At the rear of a servo motor sits an encoder that needs a splash-proof cover, which also carries the encoder's receptacle. Take the cover's foot, which the squeezed gasket holds 0.8 mm off its seat, as zero, rearwards positive, and the receptacle's side as 90 degrees, counted anticlockwise as seen from the rear.

The seat on the bracket is a 99 mm circle with a 40 mm wide pad reaching 65 mm from the axis. It has a flat gasket and four M3 threads at 53 mm radius, at 58 degrees and every quarter turn. The encoder is 67 mm across and reaches up to 38.1 mm, with a cable plug on its receptacle side. Its leaf spring is screwed to two pads on the bracket, at 212.5 and 327.5 degrees. They reach 43 mm from the axis, and their screw heads end at 7.7 mm.

The receptacle's axis is at 20.2 mm, square to the shaft. It has a 38.1 mm square flange on its own gasket, M3 screws 29.4 mm apart that reach 4 mm into the cover, and a 28.6 mm barrel. Barrel and solder cups reach 15 mm inwards. A guard leaves 60 mm behind the seat. Make it for 6,000 motors a year.

A deep cup with a side opening, 6,000 times a year, suits die casting in A380. A side core forms the receptacle's hole. The foot and the receptacle's pad are then milled flat for their gaskets, and the hole is brought to 29.4 mm.

The cover is 42.2 mm high with a 2.5 mm wall, which leaves about 1.6 mm above the encoder. Inside it is 88 mm wide at the foot, so the harness has room beside the 67 mm encoder. The leaf spring's pads clear the wall by only 1 mm, so the wall cannot grow inwards there.

The pad is 5 mm thick in the middle but 8 mm where the receptacle's screws go. Their threads, 5 mm deep, therefore stay blind and cannot leak.

The four ears are 8 mm thick and the foot 5 mm, so the screws press the gasket evenly. Fins stand on the three free sides and ribs at the corners. All run along the shaft, so they leave the die with the cover's 0.9 degree draft.

The model, in build123d:

```python
"""Encoder cover: z = 0 is its milled foot, z runs rearwards, and the receptacle faces +y.

FRAME_REAR, COVER_END and SIGNAL_Z are places on the motor, counted from its front mounting face, forwards positive.
"""

import math
from build123d import *

DIE_STOCK = 0.6
FRAME_REAR = -114
BOSS_H = 9
BOSS_R = 49.5
GASKET_GAP = 0.8
COVER_END, COVER_R, COVER_WALL, COVER_EDGE, COVER_DRAFT, COVER_INNER_DRAFT = -166, 46.5, 2.5, 3, 0.9, 1.3
COVER_Z = FRAME_REAR - BOSS_H - GASKET_GAP
COVER_L = COVER_Z - COVER_END
FOOT_T = 5
FOOT_BLEND = 2
COVER_EAR_R = 5
COVER_EAR_T = 8
COVER_SCREW_R = 53
COVER_SCREW_ANGLE = 58
PAD_HALF, PAD_Y, PAD_WALL, PAD_EDGE = 20, 65, 5, 1.5
FIN_TIP, FIN_W, FIN_PITCH, FINS, FIN_END, FIN_EDGE = 49.4, 3.6, 9.3, 5, 2, 0.8
COVER_RIB_TIP, COVER_RIB_W, COVER_RIB_STEP = 49, 3.2, 9.5
PAD_RIB_X, PAD_RIB_DEPTH, SIGNAL_TAP, SIGNAL_DRILL_L = 11.5, 8, 5, 5.9  # the ribs keep the receptacle's screw holes blind
M3_HOLE = 3.4
M3_DRILL = 2.5
SIGNAL = (38.1, 29.4, 31.75, 28.6, 29.4)  # MS3102A20-29P
SIGNAL_Z = -144


def polar(r, angle):
    return r * math.cos(math.radians(angle)), r * math.sin(math.radians(angle))


def lean(height, angle):
    """How far a drafted wall moves over its height."""
    return height * math.tan(math.radians(angle))


def square(pitch):
    return [(i * pitch / 2, k * pitch / 2) for i, k in ((1, 1), (-1, 1), (-1, -1), (1, -1))]


COVER_SCREWS = [polar(COVER_SCREW_R, COVER_SCREW_ANGLE + 90 * k) for k in range(4)]
BOTTOM = (Align.CENTER, Align.CENTER, Align.MIN)
TOP = (Align.CENTER, Align.CENTER, Align.MAX)


def outline(points):
    """A face from its corners, whichever way round they run; a corner's third number is its radius."""
    area = sum(a[0] * b[1] - a[1] * b[0] for a, b in zip(points, points[1:] + points[:1]))
    face = Face(Wire.make_polygon([p[:2] for p in (points if area > 0 else points[::-1])]))
    for x, y, radius in (p for p in points if len(p) == 3):
        face = face.fillet_2d(radius, [face.vertices().sort_by_distance((x, y, 0))[0]])
    return face


def section(points):
    """Half a section in (radius, z), to revolve about z."""
    return Plane.XZ * outline(points)


def level(z):
    return Plane.XY.offset(z)


def blind_hole(d, drill, tapped, drilled):
    """A tapped hole down from z = 0, with the drill's point."""
    with BuildPart() as hole:
        revolve(section([(0, 0), (d / 2, 0), (d / 2, -tapped), (drill / 2, -tapped), (drill / 2, -drilled), (0, -drilled - 0.3 * drill)]), Axis.Z)
    return hole.part


def keyhole(r, half, top, ears=0.0):
    """A circle with the pad of the receptacle, and with ears if wanted; here it outlines the room inside the cover."""
    with BuildSketch() as shape:
        Circle(r)
        Rectangle(2 * half, top, align=(Align.CENTER, Align.MIN))
        if ears:
            with Locations(*COVER_SCREWS):
                Circle(ears)
            with PolarLocations(COVER_SCREW_R - ears, 4, COVER_SCREW_ANGLE):
                Rectangle(2 * ears, 2 * ears)
    return shape.sketch


def cover_fin(tip, width):
    """One fin along +x, from inside the wall to its tip, rounded at the rear."""
    with BuildPart() as fin:
        with BuildSketch(level(-DIE_STOCK)):
            with Locations((tip - 7, 0)):
                Rectangle(14, width)
        extrude(amount=COVER_L + DIE_STOCK, taper=COVER_DRAFT)
        fillet(fin.edges().group_by(Axis.Z)[-1].sort_by(Axis.X)[-1], FIN_END)
        fillet([e for e in fin.edges() if e.center().X > tip - 3 and e.center().Z > 0 and abs(e.center().Y) > 0.5], FIN_EDGE)
    return fin.part


SIGNAL_AT = COVER_Z - SIGNAL_Z


def cover_slide():
    """The side core of the receptacle's hole."""
    r, back, out = SIGNAL[4] / 2 - DIE_STOCK, PAD_RIB_DEPTH + 3, 30
    with BuildPart() as pin:
        with Locations(Pos(0, PAD_Y - back, SIGNAL_AT) * Rot(-90, 0, 0)):
            Cone(r - lean(back, 3), r + lean(out, 3), back + out, align=BOTTOM)
    return pin.part


def cover_casting():
    s = DIE_STOCK
    with BuildPart() as casting:
        with BuildSketch(level(-s)):
            Circle(COVER_R)
        extrude(amount=COVER_L + s, taper=COVER_DRAFT)
        fillet(casting.edges().group_by(Axis.Z)[-1], COVER_EDGE)
        with BuildSketch(level(-s)):
            Circle(BOSS_R)
        extrude(amount=FOOT_T + s, taper=2)
        fillet(casting.edges().filter_by_position(Axis.Z, FOOT_T - 0.1, FOOT_T + 0.1).filter_by(GeomType.CIRCLE).sort_by(SortBy.RADIUS)[0], FOOT_BLEND)
        with BuildPart() as pad:  # carries the receptacle
            with BuildSketch(level(-s)):
                Rectangle(2 * PAD_HALF + 0.2, PAD_Y + 2 * s, align=(Align.CENTER, Align.MIN))
            extrude(amount=COVER_L + s, taper=COVER_DRAFT)
            fillet(pad.edges().group_by(Axis.Z)[-1].filter_by(Axis.Y), PAD_EDGE)
        with BuildSketch(level(-s)):
            with PolarLocations(COVER_SCREW_R - COVER_EAR_R, 4, COVER_SCREW_ANGLE):
                SlotCenterToCenter(2 * COVER_EAR_R, 2 * COVER_EAR_R)
        extrude(amount=COVER_EAR_T + s, taper=2)
        with Locations(*[Rot(0, 0, a) * Pos(0, (k - FINS // 2) * FIN_PITCH) for a in (0, 180, 270) for k in range(FINS)]):
            add(cover_fin(FIN_TIP, FIN_W))
        with Locations(*[Rot(0, 0, 45 + 90 * a + k * COVER_RIB_STEP) for a in range(4) for k in (-1, 0, 1)]):
            add(cover_fin(COVER_RIB_TIP, COVER_RIB_W))
        with BuildPart(mode=Mode.SUBTRACT) as room:
            with BuildSketch(level(-s)):
                add(keyhole(COVER_R - COVER_WALL, PAD_HALF - COVER_WALL, PAD_Y - PAD_RIB_DEPTH))
                Rectangle(2 * PAD_RIB_X, PAD_Y - PAD_WALL, align=(Align.CENTER, Align.MIN))
            extrude(amount=COVER_L - COVER_WALL + s, taper=COVER_INNER_DRAFT)
            fillet(room.edges().filter_by_position(Axis.Z, COVER_L / 4, COVER_L), 0.8)
        add(cover_slide(), mode=Mode.SUBTRACT)
    return casting.part


with BuildPart() as cover:
    add(cover_casting())
    split(bisect_by=Plane.XY, keep=Keep.TOP)
    split(bisect_by=Plane.XZ.offset(-PAD_Y), keep=Keep.TOP)
    with Locations(*COVER_SCREWS):
        Cylinder(M3_HOLE / 2, COVER_EAR_T, align=BOTTOM, mode=Mode.SUBTRACT)
    with Locations(Pos(0, PAD_Y, SIGNAL_AT) * Rot(-90, 0, 0)):
        Cylinder(SIGNAL[4] / 2, PAD_RIB_DEPTH + 2, align=TOP, mode=Mode.SUBTRACT)
        with Locations(*square(SIGNAL[1])):
            add(blind_hole(3, M3_DRILL, SIGNAL_TAP, SIGNAL_DRILL_L), mode=Mode.SUBTRACT)

result = cover.part
```
